We need the clamping screw for the terminals of a DC surge arrester. There are two in each unit, so 80,000 a year.

Heights are from the top of a 12 × 9 mm brass saddle, on which the head bears.
- The saddle has a 5.3 mm hole for the screw.
- Below it, a steel cage with an M5 thread 4 mm long rides up and down. The top of that thread lies 1.8 to 10 mm below the datum.
- A live bar lies 14.3 mm below. The tip must never press on it.
- An M5 fork lug up to 2 mm thick goes between head and saddle.
- The housing's roof is 5.5 mm above. Its 7 mm driver hole must not let the screw out. The head's room is 10.1 mm wide.

Installers use PZ2 or 1.2 × 6.5 mm flat drivers at 4 Nm; design for 4.5 Nm. Temperatures run from -40 to 80 °C.

At 4.5 Nm an M5 screw pulls with about 4.5 / (0.2 × 0.005) = 4.5 kN, which is 4,500 / 14.2 = 317 MPa in the thread before torsion. So the screw is cold-headed from 23MnB4, thread-rolled, hardened to 34 HRC and zinc-plated.

- **Length:** 14 mm under the head keeps the tip 0.3 mm off the bar. With the cage at its lowest, nearly 4 mm of thread still engages. A 2 mm lug under the head cuts that to about 2 mm, which is the weak spot to test.
- **Head:** 9.5 mm across, it cannot leave by the 7 mm hole. At 3.4 mm high it fits under the roof on a 2 mm lug, with 0.1 mm to spare.
- **Drive:** the cross is 5.2 mm across and 2.6 mm deep, which leaves 0.8 mm of head under it. A slot 1.3 mm wide after plating and 1.4 mm deep runs across the whole head, in line with one pair of the cross's wings. A slot made 1.2 mm wide would give a 1.2 mm blade no play, and some 0.008 mm of zinc on each side would narrow it to about 1.18 mm, so the flat driver would not go in. At 1.3 mm the blade has 0.1 mm of play. The slot is therefore made about 1.32 mm wide before plating, and the blade's fit is still to be tested.

CAD program (build123d, mm):

```python
"""Terminal screw."""

from build123d import *

SCREW_D = 5
SCREW_L = 14
HEAD_D = 9.5
HEAD_H = 3.4
CROSS_L, CROSS_W, CROSS_DEPTH, CROSS_CORE = 5.2, 1.2, 2.6, (2.3, 3.8)   # for a PZ2 or PH2 bit (ISO 4757); the wings end square
DRIVER_SLOT = (1.3, 1.4)                              # after plating, for a 1.2 x 6.5 blade


def block(x, y, z, mode=Mode.ADD):
    with Locations((sum(x) / 2, sum(y) / 2, sum(z) / 2)):
        return Box(abs(x[1] - x[0]), abs(y[1] - y[0]), abs(z[1] - z[0]), mode=mode)


def both(size):
    return -size, size


slotted = True

with BuildPart() as screw:
    with BuildSketch(Plane.XZ) as half:
        Polygon((0, -SCREW_L), (SCREW_D / 2, -SCREW_L), (SCREW_D / 2, 0), (HEAD_D / 2, 0), (HEAD_D / 2, HEAD_H),
                (CROSS_CORE[1] / 2, HEAD_H), (CROSS_CORE[0] / 2, HEAD_H - CROSS_DEPTH), (0, HEAD_H - CROSS_DEPTH))
        chamfer(half.vertices().group_by(Axis.X)[-1], 0.2)
    revolve(axis=Axis.Z)
    with BuildSketch(Plane.XY.offset(HEAD_H)):
        Rectangle(CROSS_L, CROSS_W)
        Rectangle(CROSS_W, CROSS_L)
    extrude(amount=-CROSS_DEPTH, mode=Mode.SUBTRACT)
    if slotted:
        block(both(HEAD_D), both(DRIVER_SLOT[0] / 2), (HEAD_H - DRIVER_SLOT[1], HEAD_H), Mode.SUBTRACT)

result = screw.part
```
